A strut's motor hangs behind an 8 mm disc on a small gimbal, and this part holds the gimbal's first axis. The axis lies 6.5 mm behind the disc's back face, over the middle of a 36 mm hole that has a recess of 52 mm diameter and 3 mm depth around it; two 3.4 mm holes, countersunk for M3 from the disc's front, pass through the recess's floor in line with the axis, 22.5 mm either side of the middle; on the axis sits a block 22 mm long with a 90° conical seat of 3 mm in each end, which must turn without play under 80 N of end load. A 4 mm screw runs through the block and the hole and leans up to 46° in every direction, the strut pushes or pulls with 250 N at worst, and 240 pieces are needed a year.

The recess calls for a round part, so I turn a blank of 51.9 mm, 13.5 mm high, in 6061 and mill it down to a ring 5 mm thick with two lugs. They stand 0.1 mm off the block's ends. An M4 thread runs through both in one pass, so the two cone-point screws share one axis, with 5.9 mm of thread each.

The leaning screw shapes the top. At 46° its flank is 7 × tan 46° + 2/cos 46° = 10.1 mm out at a height of 7 mm, and the lugs begin at 11.1 mm. At the ring's full height of 9.5 mm it would hit them, so I sink the ring's middle by 2.5 mm.

That leaves a 2.5 mm tongue behind each lug. With the strut leaning 46° along the axis, it pushes one lug outward with 180 N, and each lug takes 87 N across. The far screw's 90° point turns its 87 N into as much end thrust if friction doesn't help, and the first lug must hold that too: 267 N outward. Counting only its 8 mm of width, the tongue sees (87 × 6.5 + 267 × 5.75)/8.3 + 267/20 = 266 MPa, only just under the alloy's yield of about 275. Fillets of 3.5 mm widen it. Two M3 threads, 22.5 mm out, hold the ring to the disc.

The part in CadQuery (millimetres):

```python
"""Gimbal anchor. A ring with two lugs, about the gimbal's centre"""

import cadquery as cq

REGISTER = 0.1
LEAD_IN = 0.3
STRUT_HOLE_D = 36
PIVOT_DROP = 6.5
ANCHOR_D, ANCHOR_T, ANCHOR_SUNK, ANCHOR_SCREW_R, ANCHOR_RECESS_D = 52, 5, 3, 22.5, 37
ANCHOR_TOP = PIVOT_DROP + ANCHOR_SUNK
ANCHOR_UNDER = ANCHOR_TOP - ANCHOR_T
LUG_W, LUG_DROP, LUG_TOP, LUG_OUT, LUG_FILLET, LUG_CHAMFER = 8, 4, 7, 17, 3.5, 1.5
BLOCK_L = 22
GIMBAL_GAP = 0.1
LUG_X = BLOCK_L / 2 + GIMBAL_GAP
PIVOT_THREAD = 4


def anchor_opening():
    tongues = (
        cq.Workplane("XY")
        .rarray(2 * LUG_X + STRUT_HOLE_D / 2, 1, 2, 1)
        .rect(STRUT_HOLE_D / 2, LUG_W)
        .extrude(ANCHOR_TOP)
    )
    return (
        cq.Workplane("XY")
        .circle(STRUT_HOLE_D / 2)
        .extrude(ANCHOR_TOP)
        .cut(tongues)
        .edges("|Z and (>X or <X)")
        .fillet(LUG_FILLET)
    )


opening = anchor_opening()
lugs = (
    cq.Workplane("XY", origin=(0, 0, ANCHOR_UNDER))
    .rarray(LUG_X + LUG_OUT, 1, 2, 1)
    .rect(LUG_OUT - LUG_X, LUG_W)
    .extrude(-ANCHOR_UNDER - LUG_DROP)
)
pivot = cq.Workplane("YZ").circle(PIVOT_THREAD / 2).extrude(ANCHOR_D / 2, both=True)

anchor = (
    cq.Workplane("XY", origin=(0, 0, ANCHOR_UNDER))
    .circle((ANCHOR_D - REGISTER) / 2)
    .extrude(ANCHOR_T)
    .faces(">Z")
    .edges()
    .chamfer(LEAD_IN)
    .cut(opening)
    .faces(">Z")
    .workplane(origin=(0, 0, ANCHOR_TOP))
    .hole(ANCHOR_RECESS_D, ANCHOR_TOP - LUG_TOP)
    .faces(">Z")
    .workplane(origin=(0, 0, ANCHOR_TOP))
    .rarray(2 * ANCHOR_SCREW_R, 1, 2, 1)
    .hole(3, ANCHOR_T)
    .union(lugs)
    .edges("|X and <Z")
    .chamfer(LUG_CHAMFER)
    .cut(pivot)
)

result = anchor
```
